- Free-running end wheel for the belt of a robot's short flipper.
- Datum: the axle's shoulder, z = 0, with z outward.
- Axle: 10 mm, with two bearings of 22 x 6 mm at z 0 to 6 and 8 to 14.
- Belt: T10, 25 mm wide, z -5.75 to 19.25. Its pitch line must lie on radius 76.4; the tooth tips are 3.5 inside that, the back 2 outside.
- A disc, 123 mm across and 4 thick, is carried at z -4 to 0. It has eight M4 threads, at the corners and mid-sides of a 63 mm square.
- Room: flipper arm at z -9.5, outer plate at z 24.5, a post 80 mm from the axis.
- Up to 280 N on the belt from a stair edge.
- Splashes and grit.
- 12 a year.

The wheel drives nothing, so the belt's tooth tips can run on a smooth drum. That makes it a plain turned part: acetal, from a sawn disc, which needs no paint or plating in the wet.

The drum is 145.8 mm across, which puts the pitch line on radius 76.4. Two flanges 25.5 mm apart guide the 25 mm belt. They are 155 mm across, 0.9 mm inside the belt's back, so the belt meets the stair first. They also pass the post with 2.5 mm to spare.

The wheel is 30 mm wide and keeps 1.5 mm from the arm and 2.5 mm from the plate. Both faces are dished down to a 14 mm web, which saves weight and just holds the two bearings. Their seats are 21.94 mm for a press fit, with a shoulder between them. Eight 4.5 mm holes in the web take the disc's screws.

CAD program (FreeCAD, mm):

```python
"""Rear tip wheel. Here z counts from the robot's centre plane: the axle's shoulder, the brief's z = 0, lies at z = 219."""

import math
import FreeCAD as App
import Part
from FreeCAD import Vector

T10, TIP_TEETH = 10, 48      # flipper belt pitch; teeth round the tip wheel
TIP_R = TIP_TEETH * T10 / (2 * math.pi)  # pitch radius
RING_FACE = (210.5, 213)
DISC_Z = (238.5, 241.5)
TIP_FLANGE, TIP_Z, TIP_WEB, DISH_R = 77.5, (211, 241), (219, 233), (62, 66)
DISC_GRID = [(x, y) for x in (-31.5, 0, 31.5) for y in (-31.5, 0, 31.5) if x or y]
CLEAR = {2: 2.4, 2.5: 2.9, 2.9: 3.4, 3: 3.4, 3.5: 4, 4: 4.5, 5: 5.5, 6: 6.6}


def spun(points):
    """A half section (r, z), turned about z."""
    corners = [Vector(r, 0, z) for r, z in points]
    face = Part.Face(Part.makePolygon(corners + corners[:1]))
    return face.revolve(Vector(0, 0, 0), Vector(0, 0, 1), 360)


def tip_wheel_body():
    (z0, z1), (w0, w1), drum = TIP_Z, TIP_WEB, TIP_R - 3.5
    return spun([
        (9.5, w0 + 6), (10.97, w0 + 6), (10.97, w0 + 0.4), (10.97 + 0.4, w0),
        (DISH_R[0], w0), (DISH_R[1], z0),
        (TIP_FLANGE - 0.6, z0), (TIP_FLANGE, z0 + 0.6), (TIP_FLANGE, RING_FACE[1]),
        (drum, RING_FACE[1]), (drum, DISC_Z[0]),
        (TIP_FLANGE, DISC_Z[0]), (TIP_FLANGE, z1 - 0.6), (TIP_FLANGE - 0.6, z1),
        (DISH_R[1], z1), (DISH_R[0], w1),
        (10.97 + 0.4, w1), (10.97, w1 - 0.4), (10.97, w1 - 6), (9.5, w1 - 6),
    ])  # seats of two bearings 6900


wheel = tip_wheel_body()
holes = [Part.makeCylinder(CLEAR[4] / 2, TIP_WEB[1] - TIP_WEB[0] + 2, Vector(x, y, TIP_WEB[0] - 1))
         for x, y in DISC_GRID]

result = wheel.cut(holes)
Part.show(result)
```
